Job: connect a signal wire to the lead of a small reed switch, at 12 V and 0.2 A, and stand firmly in a nylon wall while a fitter works on it.

Zero is the wall's face on the wire side. The wall has a blind seat 3.9 mm square and 4.8 mm deep. The reed's lead, 0.5 mm thick, crosses the seat 2.7 mm deep, with its centre 1.65 mm off the seat's axis, and is soldered to your part before both are pressed in together. Resin is then poured around the joint.

On the other side, the wire comes in along the axis, 0.5 to 1.5 mm2, stripped. An M2.5 x 0.45 screw with a 1.9 x 0.7 mm dog point pinches it from the side, and the screwdriver may push there with 30 N. Keep within 6 mm of the wall. Damp air, -30 to 80 °C. Make 100,000 a year.

A square seat stops the part from turning under the screwdriver, so I start from 4 mm square brass bar: 0.1 mm tight in the seat, with no flats to mill. It is cut to 9.5 mm, then drilled and necked on the lathe, and nickel plated.

The front 4.8 mm fills the seat and 4.7 mm stands out for the wire. A round neck, 2.8 mm in diameter and 1 mm long, sits 2.7 mm deep. The reed's lead rests against it at 1.4 + 0.25 = 1.65 mm from the axis, inside the square's outline, so the soldered group can be pressed in. Resin can also fill the neck and lock the part. The leading end is tapered.

The wire bore is 2.3 mm and 4.4 mm deep. The cross hole, 2.3 mm from the end, has a flat bottom that just cuts the bore's floor. The threaded wall is only 0.85 mm, under two threads, so the screw needs light tightening.

The part in CadQuery (millimetres):

```python
"""Switch terminal. Wire end at z = 0, the wall's face at z = 4.7, screw hole toward -y. Half of it sits in the wall, with a neck for the reed's lead and the resin.

SWITCH_Y (wire end) and REED_Y (reed's lead) count from a plane 1 mm inside the wall's face.
"""

import cadquery as cq

BARREL_D = 5
SCREW_AT = 2.3
SCREW_D = 2.5
SCREW_P = 0.45
TIP_L = 0.7
SPOT = 0.05
SWITCH_Y = -5.7
SWITCH_W = 4
SWITCH_BORE = 2.3
SWITCH_L, SWITCH_DEEP, NECK_D, NECK_L = 9.5, 4.4, 2.8, 1
REED_Y = 1.7
POINT = 0.3


def screw_hole(bore):
    """A terminal's cross hole from -y; its flat bottom just cuts the floor of the wire's bore."""
    r, core, floor = SCREW_D / 2, (SCREW_D - SCREW_P) / 2, bore / 2 + SPOT
    tip = cq.Workplane("XZ", origin=(0, floor, SCREW_AT)).circle(core).extrude(floor + BARREL_D)
    thread = cq.Workplane("XZ", origin=(0, floor - TIP_L, SCREW_AT)).circle(r).extrude(floor - TIP_L + BARREL_D)
    return thread.union(tip)


wire_bore = (
    cq.Workplane("XZ")
    .polyline([(0, 0), (SWITCH_BORE / 2, 0), (SWITCH_BORE / 2, SWITCH_DEEP), (0, SWITCH_DEEP + POINT * SWITCH_BORE)])
    .close()
    .revolve(360, (0, 0, 0), (0, 1, 0))
)

neck = (
    cq.Workplane("XY", origin=(0, 0, REED_Y - SWITCH_Y - NECK_L / 2))
    .rect(2 * SWITCH_W, 2 * SWITCH_W)
    .circle(NECK_D / 2)
    .extrude(NECK_L)
)

# lead-in
lead_in = (
    cq.Workplane("XZ")
    .polyline([(SWITCH_W / 2 - 0.4, SWITCH_L), (SWITCH_W / 2 + 1, SWITCH_L - 0.7), (SWITCH_W / 2 + 1, SWITCH_L)])
    .close()
    .revolve(360, (0, 0, 0), (0, 1, 0))
)

result = (
    cq.Workplane("XY")
    .box(SWITCH_W, SWITCH_W, SWITCH_L, centered=(True, True, False))
    .cut(wire_bore)
    .cut(neck)
    .cut(lead_in)
    .cut(screw_hole(SWITCH_BORE))
)
```
